- Job: first gear on the motor shaft, in both wheel drives and the side brush drive of a robot vacuum.
- Shaft: 2 mm, knurled, ending 7 mm from the motor's face. The motor's boss stands 1.7 mm out from that face.
- Mate: an acetal gear of 48 teeth, module 0.5, profile shift -0.3, pressure angle 20°. It lies 2.9 to 5.7 mm from the motor's face, at a centre distance of 15.0 mm.
- Ratio: 4:1.
- Load: 5,000 rpm; up to 0.0106 N m when the driver limits a stalled motor.
- It must not slip on the shaft, and must go on with a simple press.
- Greased, in a closed case.
- Needed: 900,000 a year.

A ratio of 4:1 against 48 teeth means 12 teeth. With so few, a plain 20° tooth would be undercut at its root. A profile shift of +0.3 avoids that (the limit is 5/17 = 0.29) and also gives the centre distance of 15.0 mm.

Acetal runs quietly and can be moulded to size, which suits 900,000 a year. The load is small: 0.0106 / 0.003 = 3.5 N on 2.8 mm of shared width, or about 8 MPa with a form factor of 0.3. Each tooth is 0.04 mm thinner than nominal, for backlash.

The gear is 4 mm wide, more than its mate, so its place on the shaft isn't critical. The bore is 1.94 mm, so the knurl bites in and carries the torque without a key. A chamfer at one end starts it on the shaft. Between bore and tooth root 1.55 mm of wall remain, and the pin gate sits there on the end face, clear of the teeth.

The model, in OpenSCAD:

```openscad
// Fine pinion. z = 0 is its chamfered end, which faces the motor and lies 2.4 mm from the motor's face; z points away from the motor.

$fn = 96;
eps = 0.01;

FINE_PINION = [12, 0.5, 0.3];  // teeth, module, shift
BACKLASH = 0.08;  // taken off each tooth, in modules
PINION_W = 4;
MOTOR_370 = [24.4, 30.8, 6.4, 17, 3, 2];
ARC_STEPS = 12;

function toward(distance, angle) = distance * [cos(angle), sin(angle)];

function involute(angle) = tan(angle) - angle * PI / 180;

// The points of the arc from a through b to c, which is less than a half circle.
function arc(a, b, c) =
    let (
        p = b - a,
        q = c - a,
        centre = a + [q.y * (p * p) - p.y * (q * q), p.x * (q * q) - q.x * (p * p)] / (2 * cross(p, q)),
        from = a - centre,
        to = c - centre,
        start = atan2(from.y, from.x),
        sweep = (atan2(to.y, to.x) - start + 540) % 360 - 180
    )
    [for (i = [0:ARC_STEPS]) centre + toward(norm(from), start + sweep * i / ARC_STEPS)];

// Involute teeth of 20 degrees, the first on the x axis.
module gear_outline(gear) {
    teeth = gear[0];
    module_size = gear[1];
    shift = gear[2];
    pitch = module_size * teeth / 2;
    pressure = 20;
    base = pitch * cos(pressure);
    root = pitch - module_size * (1.25 - shift);
    tip = pitch + module_size * (1 + shift);
    low = base > root + 0.2 * module_size ? base : root;
    middle_r = 0.55 * low + 0.45 * tip;

    function half(r) = 180 / PI * ((PI / 2 + 2 * shift * tan(pressure) - BACKLASH) / teeth
        + involute(pressure) - involute(acos(min(base / r, 1))));
    function point(r, side, middle) = toward(r, middle + side * half(r));

    polygon([
        for (k = [0:teeth - 1])
            let (middle = 360 * k / teeth)
            each concat(
                low > root ? [point(root, -1, middle)] : [],
                arc(point(low, -1, middle), point(middle_r, -1, middle), point(tip, -1, middle)),
                [for (i = [1:ARC_STEPS - 1]) point(tip, 2 * i / ARC_STEPS - 1, middle)],
                arc(point(tip, 1, middle), point(middle_r, 1, middle), point(low, 1, middle)),
                low > root ? [point(root, 1, middle)] : []
            )
    ]);
}

// The chamfer of a bore that opens at z = 0.
module lead_in(diameter) {
    r = diameter / 2 + 0.3;
    translate([0, 0, -eps])
        cylinder(h = 0.5 + eps, r1 = r + eps, r2 = r - 0.5);
}

module pinion(gear, bore) {
    difference() {
        linear_extrude(PINION_W)
            gear_outline(gear);
        translate([0, 0, -eps])
            cylinder(h = PINION_W + 2 * eps, d = bore);
    }
}

bore = MOTOR_370[5] - 0.06;  // acetal, pressed on the knurl of the motor's shaft

difference() {
    pinion(FINE_PINION, bore);
    lead_in(bore);
}
```
